In a servo's gearbox this wheel must take its drive low down and hand it on higher up, round a fixed post of 7.0 mm diameter that stands on its own axis. Heights are from the gearbox floor. The driver, 8.4 mm away, has 12 teeth of module 0.3, 20° and shift 0.5, from 1.2 to 2.85 mm; from 2.9 mm upward a 6.9 mm pinion turns on that same axis. The post ends at 4.5 mm, and above it, from 4.7 to 6.4 mm, comes the 11-tooth stub (module 0.3, shift 0.5, tips turned to 3.6 mm) to which the wheel is fixed; another wheel sweeps over at 6.8 mm. Stall torque is 0.147 N m.

Drive below, stub above and a post between them make this wheel a hat. Its brim carries 44 teeth, 1.0 mm thick, and lies below the 6.9 mm pinion. The hat is 9.0 mm across, so it passes that pinion with 8.4 − 4.5 − 3.45 = 0.45 mm to spare. Its 7.5 mm bore clears the post by 0.25 mm.

The brim sees 147 / 6.6 = 22 N, about 245 MPa at the tooth roots, so it is 16MnCr5, hobbed and case-hardened. The hat is turned and bored from bar.

The 1.6 mm crown is broached to the stub's tooth form, 0.03 mm tight on the tips. It stays soft, so it can give a little when it is pressed on.

The part in FreeCAD (millimetres):

```python
"""Wheel 2, brim down; z = 0 is the brim's underside, 1.55 above the gearbox floor."""

import math
import FreeCAD as App
import Part
from FreeCAD import Vector


class Gear:
    def __init__(self, module, teeth, shift, outside, thinning):
        self.module = module
        self.teeth = teeth
        self.shift = shift
        self.outside = outside
        self.thinning = thinning


PRESSURE_ANGLE, FAST_THINNING, SLOW_THINNING = 20, 0.03, 0.015
WHEEL_2 = Gear(0.3, 44, -0.5, 13.5, FAST_THINNING)
PINION_2 = Gear(0.3, 11, 0.5, 4.1, SLOW_THINNING)


def root_d(gear):
    return gear.module * (gear.teeth - 2.5 + 2 * gear.shift)


STUB_PRESS = 0.03
WHEEL_2_T = 1.0
WHEEL_2_H = 4.85
HAT_D = 9.0
HAT_BORE = 7.5
HAT_DEPTH = 3.25
STUB_2_D = 3.6
SEAT_LEAD = 0.3


def top_edges(shape):
    return [e for e in shape.Edges if e.CenterOfMass.z > shape.BoundBox.ZMax - 0.01]


def flank(gear, radius):
    """Half the angle, in radians, that a tooth spans at a radius."""
    involute = lambda a: math.tan(a) - a
    pressure, pitch_r = math.radians(PRESSURE_ANGLE), gear.module * gear.teeth / 2
    thick = gear.module * (math.pi / 2 + 2 * gear.shift * math.tan(pressure)) - gear.thinning
    return thick / 2 / pitch_r + involute(pressure) - involute(math.acos(min(pitch_r * math.cos(pressure) / radius, 1)))


def teeth(gear, outside=None, inside=None):
    """The outline of a gear with round roots, a tooth on +X; the involute starts at the foot."""
    pressure, pitch_r, pitch = math.radians(PRESSURE_ANGLE), gear.module * gear.teeth / 2, 2 * math.pi / gear.teeth
    tip, root = (outside or gear.outside) / 2, (inside or root_d(gear)) / 2
    roll = pitch_r * math.sin(pressure) - gear.module * (1 - gear.shift) / math.sin(pressure)
    foot = math.hypot(pitch_r * math.cos(pressure), max(roll, 0))
    polar = lambda r, a: Vector(r * math.cos(a), r * math.sin(a), 0)
    side = lambda k, hand: [polar(r, k * pitch + hand * flank(gear, r)) for r in (foot, (2 * foot + tip) / 3, tip)]
    edges = []
    for k in range(gear.teeth):
        rising, falling = side(k, -1), side(k, 1)
        falling.reverse()
        arcs = (rising, (rising[-1], polar(tip, k * pitch), falling[0]), falling, (falling[-1], polar(root, (k + 0.5) * pitch), side(k + 1, -1)[0]))
        edges += [Part.Arc(*arc).toShape() for arc in arcs]
    return Part.Face(Part.Wire(edges))


def socket(pinion, stub_d, press=STUB_PRESS):
    """The toothed hole of a wheel: tight on the tips of the stub, clear of its roots."""
    unthinned = Gear(pinion.module, pinion.teeth, pinion.shift, pinion.outside, 0)
    return teeth(unthinned, stub_d - press, socket_pilot(pinion))


def socket_pilot(pinion):
    return math.ceil(root_d(pinion) * 10 + 1) / 10


wheel = teeth(WHEEL_2).extrude(Vector(0, 0, WHEEL_2_T))
# The hat stands over the fixed post
hat = Part.makeCylinder(HAT_D / 2, WHEEL_2_H)
hat = hat.makeChamfer(SEAT_LEAD, top_edges(hat))
wheel = wheel.fuse(hat).removeSplitter()
wheel = wheel.cut(Part.makeCylinder(HAT_BORE / 2, HAT_DEPTH))
wheel = wheel.cut(socket(PINION_2, STUB_2_D).extrude(Vector(0, 0, WHEEL_2_H)))

result = wheel
Part.show(result)
```
